- Where: the nose of a boom, 126 mm wide over its two side plates. A stick swings between two of these pieces, one on each outer face.
- Datum: the stick's pivot axis, x forward, y up.
- The boom's side plate ends behind the pivot, at (-107, -14), (-85, 42) and (-107, 91). Going back from there its lower edge rises at 23° and its upper edge at 30°.
- The pivot pin sits in a collar of 60 mm outside diameter, welded into this piece flush with its inner face.
- Worst load on each piece, at the pivot: 41 kN along the boom together with 23 kN across it, reversing.
- The stick's pivot needs the full 126 mm between the pair.
- Quantity: ten a year.

This piece is a short bracket that carries the pivot 85 mm past the end of the boom's side. Laser-cut S355, 12.7 mm thick, lies flat on the side's outer face, so the pair stands 126 mm apart with no spacer.

Round the collar it has a 46 mm radius, which leaves 15.8 mm beside the 60.4 mm hole. The combined pull of 47 kN on 2 × 15.8 × 12.7 mm is 117 MPa. Where its edges meet the side, about 105 mm behind the pivot, the plate is 98 mm deep. Bending gives 23,000 × 105 / 20,300 = 119 MPa, and the pull along the boom adds 33. That pull also acts 41 mm below the middle of this depth, which bends the plate by another 41,000 × 41 / 20,300 = 83 MPa. If all three add up, the edge sees 235 MPa, two thirds of the yield strength of 355. That is enough for a single pull, but this load reverses, and the edge swings through 470 MPa where the weld begins. A fillet-welded lap of fatigue class FAT 63 stands that about 2,000,000 × (63 / 470)³ = 4,800 times. If the worst load comes more often in the boom's life, the plate must be made deeper or thicker here.

Behind that it splits into two prongs that run back over the side plate, the lower one for some 130 mm. The notch between them makes the weld longer and spreads its end, so the load doesn't enter the thinner side at one line. Both prongs stay at least 5 mm inside the side's edges for a fillet weld, except over the upper one's first 30 mm: its edge starts at the side's corner, so the full fillet begins behind that.

The part in FreeCAD (millimetres):

```python
"""Nose cheek. The origin is the boom's foot pin, so the stick's pivot, the brief's datum, lies at x = 1815, y = 0."""

import FreeCAD as App
import Part
from FreeCAD import Vector
from math import asin, atan2, cos, dist, sin, tau

T13 = 12.7
WELD_GAP = 0.2
BIG_PIN, SMALL_PIN = 35, 30
COLLAR_D = {BIG_PIN: 60, SMALL_PIN: 50}
BOOM = 1815
NOSE_CHEEK = [(1600, 43, 6), (BOOM, 0, 46), (1642, 108, 8), (1646, 72, -20)]


def tangent(a, b):
    """The line from circle a to circle b: its two ends and its heading."""
    heading = atan2(b[1] - a[1], b[0] - a[0]) - asin((b[2] - a[2]) / dist(a[:2], b[:2]))
    return on_circle(a, heading), on_circle(b, heading), heading


def on_circle(circle, heading):
    return Vector(circle[0] + circle[2] * sin(heading), circle[1] - circle[2] * cos(heading), 0)


def turn_at(circle, before, after):
    return (after - before) % tau if circle[2] > 0 else -((before - after) % tau)


def outline(circles):
    following = circles[1:] + circles[:1]
    lines = [tangent(a, b) for a, b in zip(circles, following)]
    edges = []
    for circle, (start, p, before), (q, _, after) in zip(following, lines, lines[1:] + lines[:1]):
        middle = on_circle(circle, before + turn_at(circle, before, after) / 2)
        edges.append(Part.LineSegment(start, p).toShape())
        edges.append(Part.Arc(p, middle, q).toShape())
    return Part.Face(Part.Wire(edges))


shape = outline(NOSE_CHEEK)
thick = T13
seat_d = COLLAR_D[BIG_PIN] + 2 * WELD_GAP

plate = shape.extrude(Vector(0, 0, thick))
seat = Part.makeCylinder(seat_d / 2, thick + 2, Vector(BOOM, 0, -1))

result = plate.cut(seat)
Part.show(result)
```
